- Fixed frame of a miniature indoor linear stage; 300 a year.
- Origin: centre of mounting face; x across, y along travel, z up, mm.
- Rods at x ±10, z 4.5, in rubber bushes Ø3.35 × 1.4; flanges seat at y ±13.5.
- Moving table: underside z 7.5; pad within x ±6.45, down to z 6.7; blocks outside x ±8.4, 8.2 long, springs below, which need room down to z 2.1 for fitting. Stop it at ±7.6.
- Table pins Ø1, z 6, reach in to x ±7.5. Allow 0.15 up, down or sideways, then carry 28 N down, 18 N up at one pin, or 0.1 N·m.
- Encoder board: underside z 3.85; M1.4 screws at (4.3, 1.2), (±4.3, 7.8). Sockets hang 2.9 below: x −1.8 to 4.2, y −8 to −1.7; x ±5, y 10.8 to 15.1.
- Motor board: back y −14.8, z 4.5; pins x ±3.75; wires to front socket.
- M1.6 cap screws from above at ±(4.5, 4.5).

The rods need bores in line and the table needs close guards, so I mill the base in one piece from 6061-T6 and anodise it.

The end walls stand 8.2 + 15.2 = 23.4 mm apart and are 1.8 mm thick. Their 3.2 mm bores are reamed through both walls in line and squeeze the bushes by 0.15 mm.

Two rails, 1.6 mm wide, rise to z 7.35, which is 0.15 mm under the table. Their inner faces at x ±6.6 catch the pad. A groove in each outer face has its upper flank at z 6.65, 0.15 mm above the pin, under a 0.7 mm lip. The sides are open, so a 6 mm slot cutter can reach it.

Between the rails a plinth carries the encoder board. Pockets for the sockets go down to z 0.7, which leaves the thinnest floor. A nose on the front wall carries the motor board, and a 4.4 mm wide channel behind it passes the wires.

CAD program (CadQuery, mm):

```python
"""Base."""

import math

import cadquery as cq

WIDTH = 28
HEIGHT = 9
ROD_X, ROD_Z = 10, 4.5
STROKE = 15
OVERTRAVEL = 0.1  # at each end
END = STROKE / 2 + OVERTRAVEL
GRID = 4.5  # half the square of the fixing holes
EDGE = 0.15  # edge break
GUARD = 0.15  # the table runs this clear of the base's rails, which stop it downward, upward and sideways
M1_4 = (1.4, 0.3, 1.1)
PIN_D, PIN_L = 1, 3
PIN_HOLE, PIN_MOUTH = 1.05, 1.3  # room for low-strength retaining compound, and a lead-in
SIDE_SCREW_Z = 6
TABLE_L = 33
TABLE_T = 1.5
UNDERSIDE = HEIGHT - TABLE_T
BLOCK_L = 8.2
BLOCK_X = 8.4  # the blocks' inner faces
PAD_X = 6.45
SEAT_Z = 6.9
CORNER = 1.6  # inside corners, left by a 3 mm cutter
SCALE_T = 0.5
SENSOR_H = 1
READ_GAP = 0.75  # the sensor reads from 0.5 to 1
BOARD_TOP = SEAT_Z - SCALE_T - READ_GAP - SENSOR_H
BOARD_T = 0.8
BOARD_SCREWS = [(4.3, 1.2), (4.3, 7.8), (-4.3, 7.8)]
MOTOR_SOCKET_X = 1.2
FLOOR, WALL_T, WALL_H, BASE_R = 1.5, 1.8, 5.6, 0.6
INNER = BLOCK_L / 2 + END
OUTER = INNER + WALL_T
RAIL_IN, RAIL_OUT, RAIL_Z = PAD_X + GUARD, BLOCK_X - 0.2, UNDERSIDE - GUARD
TOWER_X = 12.3  # the end walls stand as high as the rails round the rods' bores
NOOK_D = 2  # clears the corners between rails and end walls for the blocks
KEEPER_X, KEEPER_TOP, KEEPER_W = 7.3, SIDE_SCREW_Z + PIN_D / 2 + GUARD, 1.5  # the groove's floor, upper flank and width
KEEPER_Y, KEEPER_RUNOUT = END + 0.6, 3
BORE_D, BORE_MOUTH = 3.2, 3.7  # seats of the bushes, reamed in line
PLINTH_Z, PLINTH_FRONT, PLINTH_BACK = BOARD_TOP - BOARD_T, -0.1, 9.2
BAY_X, BAY_Z, WELL_W = 5.6, 0.7, 7.2  # room for the sockets and the plug
WIREWAY_W = 4.4
NOSE_X, NOSE_Z = 5, 2.7
UNDERCUT_X, UNDERCUT = 7.4, 0.6
MOUNT_D, MOUNT_SEAT_D, MOUNT_Z = 1.8, 3.4, 2.5  # for ISO 4762 M1.6 screws
NOSE_PIN_X, NOSE_PIN_PROUD = 3.75, 0.6
MOTOR_BOARD_T = 0.4
MOTOR_FACE = -15.2
NOSE_Y = MOTOR_FACE + MOTOR_BOARD_T
NOSE_PIN_DEPTH = PIN_L - MOTOR_BOARD_T - NOSE_PIN_PROUD
MOUNT_HOLES = [(-GRID, -GRID), (GRID, GRID)]


def base_outline():
    right = [(NOSE_X, NOSE_Y), (NOSE_X - OUTER - NOSE_Y, -OUTER), (WIDTH / 2, -OUTER), (WIDTH / 2, OUTER)]
    return right + [(-x, y) for x, y in reversed(right)]


def rounded_block(width, length, height):
    """A block with rounded upright edges, centred in x, from y = 0 and z = 0."""
    return cq.Workplane("XY").box(width, length, height, centered=(True, False, False)).edges("|Z").fillet(CORNER)


base = (
    cq.Workplane("XY")
    .polyline(base_outline())
    .close()
    .extrude(RAIL_Z)
    .edges("|Z and (>X or <X)")
    .fillet(BASE_R)
    .edges(cq.selectors.BoxSelector((-UNDERCUT_X, -OUTER - 0.1, 1), (UNDERCUT_X, -OUTER + 0.1, RAIL_Z - 1)))
    .fillet(CORNER)
)

# A channel for each carriage block, outside the rails
nook_y = INNER - NOOK_D / 2
nook_half = math.sqrt((NOOK_D / 2) ** 2 - (BLOCK_X - RAIL_OUT) ** 2)
channel = (
    cq.Workplane("XY", origin=(0, 0, FLOOR))
    .moveTo(WIDTH, -INNER)
    .lineTo(RAIL_OUT, -INNER)
    .lineTo(RAIL_OUT, -nook_y - nook_half)
    .threePointArc((BLOCK_X - NOOK_D / 2, -nook_y), (RAIL_OUT, -nook_y + nook_half))
    .lineTo(RAIL_OUT, nook_y - nook_half)
    .threePointArc((BLOCK_X - NOOK_D / 2, nook_y), (RAIL_OUT, nook_y + nook_half))
    .lineTo(RAIL_OUT, INNER)
    .lineTo(WIDTH, INNER)
    .close()
    .extrude(HEIGHT)
)
base = base.cut(channel).cut(channel.mirror("YZ"))

# The corner posts, and the lane for the pad and the payload's screws, stand lower than the rails
post = (
    cq.Workplane("XZ")
    .polyline([(TOWER_X, RAIL_Z), (TOWER_X, WALL_H), (WIDTH / 2 - EDGE, WALL_H), (WIDTH / 2, WALL_H - EDGE), (WIDTH / 2, RAIL_Z)])
    .close()
    .extrude(TABLE_L / 2, both=True)
)
lane_side = [(RAIL_IN, WALL_H), (RAIL_IN, RAIL_Z - EDGE), (RAIL_IN + EDGE, RAIL_Z)]
lane = (
    cq.Workplane("XZ")
    .polyline(lane_side + [(-x, z) for x, z in reversed(lane_side)])
    .close()
    .extrude(TABLE_L / 2, both=True)
)
base = base.cut(post).cut(post.mirror("YZ")).cut(lane)

# Keeper grooves
grooves = (
    cq.Workplane("XY", origin=(0, 0, KEEPER_TOP))
    .pushPoints([(-KEEPER_X - KEEPER_RUNOUT, 0), (KEEPER_X + KEEPER_RUNOUT, 0)])
    .slot2D(2 * KEEPER_Y + 2 * KEEPER_RUNOUT, 2 * KEEPER_RUNOUT, 90)
    .extrude(-KEEPER_W)
)
base = base.cut(grooves)

# Plinth of the encoder board, a ledge and a well for the motors' plug in front of it, and the socket's bay behind
for z, x, width, front, back in (
    (PLINTH_Z, 0, 2 * RAIL_IN, -INNER, TABLE_L),
    (MOUNT_Z, 0, 2 * RAIL_IN, -INNER, PLINTH_FRONT),
    (BAY_Z, MOTOR_SOCKET_X, WELL_W, -INNER, PLINTH_FRONT),
    (BAY_Z, 0, 2 * BAY_X, PLINTH_BACK, TABLE_L),
):
    base = base.cut(rounded_block(width, back - front, WALL_H - z).translate((x, front, z)))

# Wire way
base = base.cut(
    cq.Workplane("XY", origin=(0, -OUTER, MOUNT_Z)).box(WIREWAY_W, OUTER, WALL_H, centered=(True, True, False))
)

# The nose overhangs the mounting face
base = base.cut(rounded_block(2 * UNDERCUT_X, OUTER, NOSE_Z).translate((0, UNDERCUT - 2 * OUTER, 0)))
base = (
    base.copyWorkplane(cq.Workplane("XZ", origin=(0, NOSE_Y, 0)))
    .pushPoints([(-NOSE_PIN_X, ROD_Z), (NOSE_PIN_X, ROD_Z)])
    .cskHole(PIN_HOLE, PIN_MOUTH, 90, depth=NOSE_PIN_DEPTH)
)

# Seats of the bushes
base = (
    base.copyWorkplane(cq.Workplane("XZ", origin=(0, -OUTER, 0)))
    .pushPoints([(-ROD_X, ROD_Z), (ROD_X, ROD_Z)])
    .cskHole(BORE_D, BORE_MOUTH, 90, depth=WALL_T)
)
base = (
    base.copyWorkplane(cq.Workplane("ZX", origin=(0, OUTER, 0)))
    .pushPoints([(ROD_Z, -ROD_X), (ROD_Z, ROD_X)])
    .cskHole(BORE_D, BORE_MOUTH, 90, depth=WALL_T)
)

# Fixing holes and the board's threads
base = (
    base.copyWorkplane(cq.Workplane("XY", origin=(0, 0, PLINTH_Z)))
    .pushPoints(MOUNT_HOLES)
    .cboreHole(MOUNT_D, MOUNT_SEAT_D, PLINTH_Z - MOUNT_Z)
)
base = (
    base.copyWorkplane(cq.Workplane("XY", origin=(0, 0, PLINTH_Z)))
    .pushPoints(BOARD_SCREWS)
    .hole(M1_4[0])
)

result = base
```
